- Joins a sheet-steel handwheel to a brass valve stem and carries all the torque.
- Datum: the stem's shoulder, on which it rests; up positive.
- Stem: 13 mm shank below the datum. Above it a 9.96 mm square, 6.5 mm high, with its corners rounded to 13 mm and its top 2.5 mm coned down to 8 mm, which leaves whole flats on the lower 4 mm; then an M8 thread.
- Wheel: 1.5 mm sheet with its underside at +4.5, and a 14 mm square hole with 1.5 mm corner radii. The flat floor round it is about 21.5 mm across. The two are joined for good.
- On top: a thin plate, a washer and an M8 nut at 5 N m must clamp the hub, not the stem's square.
- Torque 15.4 N m, both ways.
- Damp air, hot pipework.
- 20,000 a year, cheaply.

Thin sheet alone would crush the brass square, so the hub spreads the torque over a longer hole. Cold forming in C10C steel suits the quantity, and the steel is soft enough to rivet. The hole is then pierced and broached to 10 mm square, 0.04 mm over the stem.

The boss is 19 mm across and 4.5 mm high, and carries the sheet. Above it a 14 mm square spigot fills the wheel's hole, so the torque passes by shape and not by friction. Its end is riveted over, 0.8 mm high and 0.8 mm wide all round.

That makes the hub 6.8 mm high from the shoulder, 0.3 mm more than the stem's square, so the nut clamps it. A rounded lip hangs 1 mm below the datum round a 15 mm recess, clear of the 13 mm shank. Hub and wheel are powder coated together, with the hole and clamp faces masked.

CAD program (FreeCAD, mm):

```python
"""Hub. Its square spigot takes the hand's torque from the sheet, and is riveted over on it."""

import math

import FreeCAD as App
import Part
from FreeCAD import Vector

CHAMFER = 0.5
SHEET = 1.5
HUB_D, HUB_BOSS = 19, 4.5
HUB_LIP, HUB_ROUND, HUB_RECESS_D = 1, 1, 15  # the rounded lip on its underside
FLOOR_AF, FLOOR_CORNER = 14, 1.5  # the square hole in the sheet, which the hub's spigot fills
HUB_HEAD = 0.8  # height and overhang of the spigot's riveted end
HOLE_AF, HOLE_CORNER = 10, 0.8
FLOOR_Z = HUB_BOSS + SHEET


def rounded_square(side, corner, z, height):
    """A square block with rounded upright edges, standing at height z."""
    block = Part.makeBox(side, side, height, Vector(-side / 2, -side / 2, z))
    upright = [e for e in block.Edges if e.BoundBox.ZLength > height / 2]
    return block.makeFillet(corner, upright)


def make_hub_boss():
    """The round part of the hub, with its lip."""
    recess, rim = HUB_RECESS_D / 2, HUB_D / 2
    lip_start = Vector(rim - HUB_ROUND, 0, -HUB_LIP)
    lip_end = Vector(rim, 0, HUB_ROUND - HUB_LIP)
    lip_middle = Vector(
        rim - HUB_ROUND + HUB_ROUND * math.sin(math.pi / 4),
        0,
        HUB_ROUND - HUB_LIP - HUB_ROUND * math.cos(math.pi / 4),
    )
    underside = Part.makePolygon(
        [Vector(0, 0, 0), Vector(recess - CHAMFER, 0, 0), Vector(recess, 0, -HUB_LIP), lip_start]
    )
    lip = Part.Arc(lip_start, lip_middle, lip_end).toShape()
    top = Part.makePolygon(
        [lip_end, Vector(rim, 0, HUB_BOSS), Vector(0, 0, HUB_BOSS), Vector(0, 0, 0)]
    )
    profile = Part.Wire(underside.Edges + [lip] + top.Edges)
    return Part.Face(profile).revolve(Vector(0, 0, 0), Vector(0, 0, 1), 360)


def make_spigot(grown, z, height):
    """A length of the hub's square spigot, so much larger a side than the hole in the sheet."""
    return rounded_square(FLOOR_AF + 2 * grown, FLOOR_CORNER + grown, z, height)


hub = (
    make_hub_boss()
    .fuse(make_spigot(0, HUB_BOSS, SHEET))
    .fuse(make_spigot(HUB_HEAD, FLOOR_Z, HUB_HEAD))
    # the square hole for the stem
    .cut(rounded_square(HOLE_AF, HOLE_CORNER, 0, FLOOR_Z + HUB_HEAD))
)

result = hub
Part.show(result)
```
